Design a hand-tightened cap for a refrigerant port. It is the second seal behind a valve core, so it may see 30 bar if the core leaks.

The port is a 1/4 inch SAE male flare. From its nose, which is 6.2 mm across, a 45 degree cone widens to 9.2 mm. The 7/16-20 UNF thread, 11.11 mm across, runs from 3.7 to 10.1 mm behind the nose. Behind it a neck 9.2 mm across leads to a shoulder of the thread's diameter at 12.3 mm, and the cap must stop short of it.

Sealing is by a standard rubber O-ring, 6.5 mm inside with a 2 mm cord, which the cone presses. The ring must stay in the cap when it is off, and must go in without being cut. Gloved, oily fingers will turn the cap. We need 20,000 a year, and cost matters.

Everything on this cap is round, so it is turned, tapped and knurled on brass C360 bar and parted off, with no second operation.

It is 14 mm long and 12.7 mm deep. Screwed home, its floor stands 0.7 mm beyond the port's nose. The cone then squeezes the ring, which the seat holds a little inside its free size, by 0.5 mm, a quarter of its cord, and the mouth stops 0.3 mm short of the shoulder.

The ring is 10.5 mm across and its seat 10.2 mm, so it is gripped by 0.15 mm a side. The thread's 9.8 mm crests keep it captive. To get there the ring is pinched past the thread and opens in a relief 2.15 mm long. A 20 degree lead-in, rounded into the seat, then eases it down; a square step would cut it.

The wall round the seat is 0.9 mm. At 30 bar the end load is 245 N on 31 mm², under 8 MPa. The flat floor, 1.3 mm thick, works harder: as a plate resting on its rim it sees about 58 MPa, and C360 yields at 120 MPa or more. A diamond knurl 13.5 mm across gives the grip.

CAD program (FreeCAD, mm):

```python
"""Cap. Its mouth is at z = 0 and its closed end at z = -14; screwed home, the port's nose is at z = -12."""

from math import hypot, pi, radians, tan
import FreeCAD as App
import Part
from FreeCAD import Vector

LEAD_IN = 0.2  # the countersink of the thread
FLARE_D = 11.11
CAP_L = 14
CAP_D = 13
CAP_END_D = 12
KNURL_D = 13.5
CAP_KNURL = (3.5, 11)
CAP_DEPTH = 12.7
GLAND_D = 10.2
GLAND_W = 1.7
RAMP_ANGLE = 20
RAMP_R = 1
GLAND_START = CAP_DEPTH - GLAND_W
RAMP_START = GLAND_START - (FLARE_D - GLAND_D) / 2 / tan(radians(RAMP_ANGLE))
KNURL_TEETH, KNURL_ROW, KNURL_DEPTH = 30, 1, 0.25  # the diamond knurl


def polygon_face(corners):
    return Part.Face(Part.makePolygon([*corners, corners[0]]))


def revolved(profile):
    """A round body about z from (diameter, z) corners."""
    face = polygon_face([Vector(d / 2, 0, z) for d, z in profile])
    return face.revolve(Vector(0, 0, 0), Vector(0, 0, 1), 360)


def knurled(blank, d, start, end):
    """The blank with a diamond knurl up to diameter d, between two heights."""
    root, rows = d / 2 - KNURL_DEPTH, round((end - start) / KNURL_ROW)
    half, step = pi * root / KNURL_TEETH, (end - start) / rows

    # one pyramid, its foot 0.02 inside the diamond and sunk 0.05 into the blank
    inset = 1 - 0.02 * hypot(half, step) / (half * step)
    y, z = half * inset, step * inset
    foot = [Vector(root - 0.05, *p) for p in [(y, 0), (0, z), (-y, 0), (0, -z)]]
    tip = Vector(root + KNURL_DEPTH, 0, 0)
    outlines = [foot] + [[foot[i - 1], foot[i], tip] for i in range(4)]
    point = Part.Solid(Part.Shell([polygon_face(o) for o in outlines]))

    points = []
    for row in range(1, rows):
        for i in range(KNURL_TEETH):
            tooth = point.copy()
            tooth.Placement = App.Placement(
                Vector(0, 0, start + row * step),
                App.Rotation(Vector(0, 0, 1), (180 * row + 360 * i) / KNURL_TEETH),
            )
            points.append(tooth)
    return blank.fuse(points)


# the knurl stands on the diameter CAP_D
CAP_OUTSIDE = [(CAP_D - 0.6, 0), (CAP_D, -0.3), (CAP_D, -CAP_KNURL[1]),
               (CAP_END_D, -CAP_KNURL[1]), (CAP_END_D, 0.6 - CAP_L), (CAP_END_D - 1.2, -CAP_L)]

inside = [(0, -CAP_DEPTH), (GLAND_D, -CAP_DEPTH), (GLAND_D, -GLAND_START), (FLARE_D, -RAMP_START), (FLARE_D, -LEAD_IN), (FLARE_D + 2 * LEAD_IN, 0)]
cap = revolved([*CAP_OUTSIDE, (0, -CAP_L), *inside])
ramp_edges = [
    e for e in cap.Edges
    if not e.Degenerated
    and isinstance(e.Curve, Part.Circle)
    and abs(e.Curve.Radius - GLAND_D / 2) < 1e-3
    and abs(e.Curve.Center.z + GLAND_START) < 1e-3
]
cap = cap.makeFillet(RAMP_R, ramp_edges)

result = knurled(cap, KNURL_D, -CAP_KNURL[1], -CAP_KNURL[0])
Part.show(result)
```
